A satellite receiver sits in the head of a drone's mast and needs a removable cover that lets radio signals through.

Datum: centre of the mast's top rim; mm.

- Rim: eight-sided, 36 wide and 40 long. The sides run from 12 ahead to 12 astern; front and back edges are 22 wide and fall away by 2° from a ridge in the middle. Mast wall: 1.8.
- Receiver: 22 square from 3 below the rim to 0.5 above; its antenna, 18 square, reaches 4.5 above.
- Fixing: one 2.2 mm tapping screw, driven from ahead, 9 below the rim. It passes a boss in the mast whose inner face lies 17.6 ahead of the centre.
- Total height above the rim: 12 at most.
- Sun, rain and airflow; no other load.
- 2,000 a year.

Metal would screen the receiver, so this is a plastic moulding, in ASA because it faces the sun.

The cap rises 10 above the rim and slopes in to a flat of about 25 x 30, which sheds rain. Its roof is 1.8 thick and leaves 3.7 over the antenna.

A spigot 2.5 deep fits inside the mast wall with 0.2 of play. It centres the cap and stops it sliding sideways, so one screw is enough. That screw bites into a tab that hangs 11 below the rim at the front, ahead of the receiver. The tab runs on up into the roof.

Cap, spigot and tab draw in one direction. For this the tab widens evenly from 4.1 at its foot to 4.5 at the roof. A separate web 4.3 wide, on a tab 4.4 wide at its top, would leave an undercut of 0.05 on each side. The tab's 1.8 pilot hole runs across it and is drilled in a jig.

CAD program (build123d, mm):

```python
"""Mast cap. The centre of the mast's top rim lies at (0, 112, 227); ahead is -y and up is +z."""

import math
from functools import cache
from build123d import *

WALL, DRAFT, DEEP_DRAFT = 1.8, 1, 0.6
PANEL_PILOT = 1.8
MAST_HEAD = (92, 100, 124, 132, 11, 18, 11)
MAST_SEAM = 227
MAST_TOP = 237
MAST_RIDGE = 2
CAP = [(MAST_SEAM, *MAST_HEAD), (231, *MAST_HEAD), (MAST_TOP, 97, 103, 121, 127, 8, 12.5, 8)]
CAP_ROOM, CAP_SPIGOT = [(MAST_SEAM - 3, *MAST_HEAD), (231.5, *MAST_HEAD), (MAST_TOP - WALL, 95, 102, 122, 129, 9, 14.5, 9)], 2.5
CAP_SCREW, CAP_TAB = (90.2, 218), (94.3, 98.5)  # y and z of the screw under the head; from and to in y
CONE_ANGLE = 10
ADD = Mode.ADD
CUT = Mode.SUBTRACT


def peg(d, start, end, mode=ADD):
    """A round boss between two points."""
    way = Vector(end) - Vector(start)
    add(Solid.make_cylinder(d / 2, way.length, Plane(start, z_dir=way)), mode=mode)


def bore(d, start, end):
    peg(d, start, end, CUT)


def outline(plane, points, inset=0):
    with BuildSketch(plane) as sketch:
        Polygon(*points, align=None)
        if inset:
            offset(amount=-inset, kind=Kind.INTERSECTION)
    return sketch.sketch


def plane_at(axis, level):
    return {"x": Plane.YZ.offset(level), "y": Plane.XZ.offset(-level), "z": Plane.XY.offset(level)}[axis]


def tapered(axis, points, ends, slope=None, inset=0):
    """A prism that narrows by the draft from its first end to its second."""
    lean = abs(ends[1] - ends[0]) * (slope or SLOPE)
    return Solid.make_loft([outline(plane_at(axis, end), points, inset + more).face().outer_wire() for end, more in zip(ends, (0, lean))], ruled=True)


def oblong(us, vs):
    (u0, u1), (v0, v1) = sorted(us), sorted(vs)
    return [(u0, v0), (u1, v0), (u1, v1), (u0, v1)]


def span(half, middle=0):
    return middle - half, middle + half


SLOPE, DEEP_SLOPE, CONE_SLOPE = [math.tan(math.radians(a)) for a in (DRAFT, DEEP_DRAFT, CONE_ANGLE)]


def mast_section(front, shoulder, hip, back, nose, half, tail):
    fall = math.tan(math.radians(MAST_RIDGE))
    side = [(nose, front + fall * nose), (half, shoulder), (half, hip), (tail, back - fall * tail)]
    return [(0, front), *side, (0, back), *[(-x, y) for x, y in reversed(side)]]


def mast_loft(rows, inset=0, slope=0):
    sections = [outline(Plane.XY.offset(z), mast_section(*row), inset + slope * (z - rows[0][0])) for z, *row in rows]
    return Solid.make_loft([s.face().outer_wire() for s in sections], ruled=True)


@cache
def cap_moulding():
    with BuildPart() as cap:
        add(mast_loft(CAP, slope=SLOPE))
        add(mast_loft([(MAST_SEAM - CAP_SPIGOT, *MAST_HEAD), CAP[0]], WALL + 0.2))
        add(mast_loft(CAP_ROOM, WALL + 1.2, SLOPE), mode=CUT)
        # The tab runs on into the roof in one taper, so that it draws with the cap; it is trimmed inside the sloping wall
        add(tapered("z", oblong(span(2.25), CAP_TAB), (MAST_TOP - 1, CAP_SCREW[1] - 2.2), DEEP_SLOPE) & mast_loft([(CAP_SCREW[1] - 3, *MAST_HEAD), *CAP[1:]], WALL / 2))
    return cap.part


with BuildPart() as cap:
    add(cap_moulding())
    bore(PANEL_PILOT, (0, CAP_TAB[0], CAP_SCREW[1]), (0, CAP_TAB[1], CAP_SCREW[1]))

result = cap.part
```
